Under load, the top of our welding table sags and its legs try to spread lengthwise. A single member along the middle, low down, holds the two ends together. It fits between two end plates whose facing sides are 1808 mm apart, and is welded to both.

Each plate is 100 mm wide and 50 mm high, centred on the member's axis. M8 screws with 16 mm washers sit 37.5 mm to each side of that axis, and must stay within reach of a key from the member's side. Each plate has a 6 mm air hole on the axis. Expect an estimated pull of 1.3 kN, plus knocks from boots and stools. It must not rust. Annual need: 300.

The pull alone would allow a far thinner bar: in a 50 mm square tube with a 2 mm wall it makes 1300 N / 374 mm² = 3.5 N/mm². The section is chosen for stiffness over a long span instead. At 5.3 kg the tube sags by less than 0.2 mm under its own weight, and it shrugs off knocks that would bend a rod or a flat bar.

Its 50 mm height fills the end plates from top to bottom. At the sides it leaves 4.5 mm between tube and washer for the weld bead, and the keys have a clear run.

It is powder-coated S355 stock, sawn square to 1808 mm, with no holes of its own, since the air leaves through the end plates. A length jig holds plates and tube during welding.

CAD program (CadQuery, mm):

```python
"""Stretcher."""

import cadquery as cq

TUBE, TUBE_R = 50, 4
TUBE_WALL = 2
LEG_X = 935
PLATE_T = 6
STRETCHER_L = 2 * LEG_X - TUBE - 2 * PLATE_T
length = STRETCHER_L
width = TUBE
height = TUBE
wall = TUBE_WALL
radius = TUBE_R

bore = (
    cq.Workplane("YZ")
    .rect(width - 2 * wall, height - 2 * wall)
    .extrude(length / 2, both=True)
    .edges("|X")
    .fillet(radius - wall)
)

result = (
    cq.Workplane("YZ")
    .rect(width, height)
    .extrude(length / 2, both=True)
    .edges("|X")
    .fillet(radius)
    .cut(bore)
)
```
